Each of a drone's two tail panels is covered above and below. Datum: the hinge line of its control surface, y forward, chord plane z = 0.

- The section is symmetrical and constant: leading edge at y = 125, about 9.2 mm to each side of the chord plane near y = 70, and 5.8 mm at the hinge line.
- The panel is 490.3 mm long between its end fittings.
- A foam core of matching shape fills it, and the cover is bonded to that all over.
- The control surface begins at the hinge line and must move freely.
- Air load is up to about 55 N a panel.
- In full sun the surface warms by 40 K.
- The workshop can't laminate fibre, and money for moulds is short.
- 400 covers a year.

Since the section is symmetrical and doesn't taper, one shape fits above and below, left and right. That makes a single mould serve all 400 covers, which is the main saving here.

The sheet is polycarbonate, 0.3 mm thick, formed in a hollow mould so that its outer face comes out true. It can be so thin because the foam holds it everywhere; 40 K of sun asks 67e-6 x 40 = 0.27% of expansion, which a sheet of this thickness, held only at its edges, would turn into waves.

It runs from the leading edge to 0.3 mm ahead of the hinge line, which leaves the control surface its gap. At the leading edge it stops 0.09 mm from the chord plane, so that two covers meet with a thin seam of glue. The length is 489.9 mm, for a 0.2 mm glue gap at each end.

The model, in build123d:

```python
"""Tail skin."""

import math
from collections import namedtuple
from build123d import *

SKIN = 0.3
GLUE = 0.1
SEAM = 0.09
HINGE_GAP = 0.3
TOP_SHEET = 0.3
BOOM_X = 500
TAIL_SLOPE = 34
TAIL_NOSE = 125
TAIL_AFT = 63
TAIL_HIGH = 5.8
APEX_R = 40
APEX_STUB = 14
TAIL_FOOT = 72
TAIL_TOP = BOOM_X / math.cos(math.radians(TAIL_SLOPE)) - APEX_R * math.tan(math.radians(TAIL_SLOPE)) - APEX_STUB
TAIL_LONG = TAIL_TOP - TAIL_FOOT
Foil = namedtuple("Foil", "nose hinge tail high slope under sweep", defaults=(0,))
TAIL_FOIL = Foil(TAIL_NOSE, 0, -TAIL_AFT, TAIL_HIGH, (TAIL_HIGH - TOP_SHEET) / TAIL_AFT, 1)


def steps(first, last, count):
    return [first + (last - first) * k / (count - 1) for k in range(count)]


def lines(*points):
    return [Edge.make_line(a, b) for a, b in zip(points, points[1:])]


def spline(points, closed=False):
    return Edge.make_spline([Vector(p) for p in points], periodic=closed, parameters=list(range(len(points) + closed)))


def naca(s):
    return 5 * (0.2969 * s**0.5 - 0.126 * s - 0.3516 * s**2 + 0.2843 * s**3 - 0.1036 * s**4)


def contour(foil, side, inset=0.0, short=0.0, start=0.0):
    """(y, z) of the upper (1) or lower (-1) surface, from the leading edge to short of the hinge, where it has the foil's height and slope."""
    share = 1 if side > 0 else foil.under
    front, chord, high, slope = foil.nose - foil.hinge, foil.nose - foil.tail, foil.high * share, foil.slope * share
    rate = (naca(front / chord + 1e-4) - naca(front / chord - 1e-4)) / 2e-4 / chord
    full = (-slope - 4 * high / front) / (rate - 4 * naca(front / chord) / front)
    height = lambda d: full * naca(d / chord) + (high - full * naca(front / chord)) * (d / front) ** 4
    points = []
    for t in steps(start, 1, 13):
        d = (front - short) * t * t
        angle = math.atan2(height(d + 1e-3) - height(d - 1e-3), 2e-3) if t else math.pi / 2
        points.append((foil.nose - d - inset * math.sin(angle) * math.hypot(1, foil.sweep), side * (height(d) - inset * math.cos(angle))))
    return points


def surface(x, foil, side, inset=0.0, short=None, floor=SEAM):
    """The edges of one surface at x, and its two ends. Without short, it runs on straight behind the hinge, down to floor."""
    points = [Vector(x, y, z) for y, z in contour(foil, side, inset, short or 0)]
    points[0] = Vector(x, points[0].Y, side * SEAM)
    if short is not None:
        return [spline(points)], points[0], points[-1]
    slope = foil.slope * (1 if side > 0 else foil.under)
    end = Vector(x, points[-1].Y - (abs(points[-1].Z) - floor) / slope, side * floor)
    return [spline(points), *lines(points[-1], end)], points[0], end


def skin_section(x, foil, side, short=None, thick=SKIN):
    outer, a, b = surface(x, foil, side, 0, short)
    inner, c, d = surface(x, foil, side, thick, short)
    return Wire([*outer, *lines(b, d), *inner[::-1], *lines(c, a)])


with BuildPart() as part:
    extrude(Face(skin_section(GLUE - TAIL_LONG / 2, TAIL_FOIL, 1, HINGE_GAP)), TAIL_LONG - 2 * GLUE, dir=(1, 0, 0))

result = part.part
```
